- Closes the top of a drone's spinning spray head and hangs it from a moulded stalk.
- Datum: underside of the stalk on the head's axis, z down. The stalk's floor is 4 mm thick, with 4.3 mm holes at (0, ±10) and a 6 mm cable hole at (−9, 0).
- The head's housing is 36 mm outside and its top edge is at z = 9. It has M3 threads pointing outward at z = 13, at 40°, 140°, 220° and 320°.
- The housing is 36 mm wide down to z = 28, where other fittings begin. An 8 mm hose runs down beside it, centred at x = 29.
- The motor inside starts at z = 15; its lead leaves upward.
- A 50 N knock on the disc, 73 mm below the datum, and 0.25 N m of motor torque.
- Spray mist and washing from all sides.
- 1,000 a year.

All but the holes is round, so the cap is turned from 6061 bar and drilled in a jig.

It is 44 mm across and 22 mm long, and so ends 6 mm above the fittings. The 36.1 mm bore slips over the housing and stops at a shoulder at z = 9, which sets the height. The cap overlaps the housing by 13 mm and opens downward, so water running off the stalk passes the joint outside. That alone wouldn't keep out washing from below: the joint has 0.05 mm of play all round, and water could also seep in past the screws and the lead. The side screws' threads run through the housing's wall to the motor, so the joint is closed below them. At assembly a 2 mm bead of neutral-cure silicone goes round the joint's mouth at z = 22, where the housing leaves the cap, and more of it under the heads of all six screws and round the lead and its grommet. That closes every way into the cap. The bead stays 4 mm above the fittings and 5 mm from the hose. Whoever takes the head out must cut it, and on refitting lay a new one and put fresh silicone under the side screws' heads and round the lead.

The roof is 3 mm thick. Two 4.3 mm holes take the screws into the stalk, and a 6 mm hole takes the lead in its grommet. Above the shoulder the bore narrows to 32.1 mm. That leaves 12 mm between roof and motor for screw heads and the lead's bend.

A 50 N knock makes 50 × 0.073 = 3.7 N m. If the cap tips on the edge of its flat top, 20 mm from the screws' line, each pulls with about 92 N, little for M4. Four radial 3.2 mm holes let the housing be screwed in from outside.

The part in CadQuery (millimetres):

```python
"""Nozzle cap."""

import math
import cadquery as cq

NOZZLE_CAP, NOZZLE_CAP_ROOF, NOZZLE_CAP_SCREW, NOZZLE_SIDE_SCREW = (44, 22), 3, 10, 13
NOZZLE_D = 36
NOZZLE_FROM = 9


def sin(degrees):
    return math.sin(math.radians(degrees))


def cos(degrees):
    return math.cos(math.radians(degrees))


CAP_SPOTS = [(0, side * NOZZLE_CAP_SCREW) for side in (-1, 1)]
NOZZLE_LEAD = (-9, 0, 6)
NOZZLE_ROOF_HOLES = [*((x, y, 4.3) for x, y in CAP_SPOTS), NOZZLE_LEAD]
SIDE_SCREW_WAYS = [cq.Vector(cos(a), sin(a), 0) for a in (40, 140, 220, 320)]


def make_nozzle_cap():
    """At assembly, silicone seals its joint with the housing, its screws and the lead."""
    (outer, length), bore = NOZZLE_CAP, NOZZLE_D / 2 + 0.05
    cap = (
        cq.Workplane("XZ")
        .polyline([(0, 0), (outer / 2 - 2, 0), (outer / 2, 2), (outer / 2, length - 1), (outer / 2 - 1, length), (bore + 0.4, length),
                   (bore, length - 0.4), (bore, NOZZLE_FROM), (bore - 2, NOZZLE_FROM),
                   (bore - 2, NOZZLE_CAP_ROOF), (0, NOZZLE_CAP_ROOF)])
        .close()
        .revolve(360, (0, 0), (0, 1))
    )
    for x, y, d in NOZZLE_ROOF_HOLES:
        cap = cap.cut(cq.Workplane("XY").center(x, y).circle(d / 2).extrude(NOZZLE_CAP_ROOF))
    for way in SIDE_SCREW_WAYS:
        plane = cq.Plane(origin=(0, 0, NOZZLE_SIDE_SCREW), normal=way)
        cap = cap.cut(cq.Workplane(plane).circle(3.2 / 2).extrude(outer))
    return cap


result = make_nozzle_cap()
```
